A lifting door runs in upright slotted aluminium rails, 45 x 45 with 3 mm corner radii. At the bottom of each rail a rubber buffer fills the front slot and catches the door's slider. Something has to close the rail's lower end and hold that buffer up. From the rail's axis, the buffer bears between 9 and 22.5 toward the front. The rail's core has an M8 thread on its axis, open downward. When the door lands, each buffer passes on a peak of about 180 N. Nothing may stand out beyond the rail's sides, because walls and sliders lie close to them. Space below is free. Two to a cell, 40 a year.

The rail gives the outline, so this is a 45 mm square plate with 3 mm corners, and the only real question is its thickness. One screw in the M8 core holds it, through a 9 mm hole in the middle.

The buffer pushes down about 16 mm in front of the axis. A button head M8 supports the plate out to 7, so the lever is 9 mm and the moment 180 x 9 = 1,620 N mm. At 4 mm thickness the section has 45 x 4² / 6 = 120 mm³, which gives 13.5 MPa. S235 carries that many times over, and the plate stays flat when the screw is tightened.

It is laser-cut with its hole and powder-coated. There is no bend and no thread. It is the same on both faces and all four sides, so it cannot be fitted the wrong way round.

The part in CadQuery (millimetres):

```python
"""Rail cap. Closes the rail's lower end and carries the door's buffer."""

import cadquery as cq

RAIL = 45
RAIL_CAP_T = 4
CLEAR = {3: 3.4, 4: 4.5, 5: 5.5, 6: 6.6, 8: 9, 10: 11, 16: 17.5}

size = (RAIL, RAIL, RAIL_CAP_T)
radius = 3

plate = (
    cq.Workplane("XY")
    .rect(*size[:2])
    .extrude(-size[2])
    .edges("|Z")
    .fillet(radius)
    .cut(cq.Workplane("XY").circle(CLEAR[8] / 2).extrude(-size[2]))
)

result = plate
```
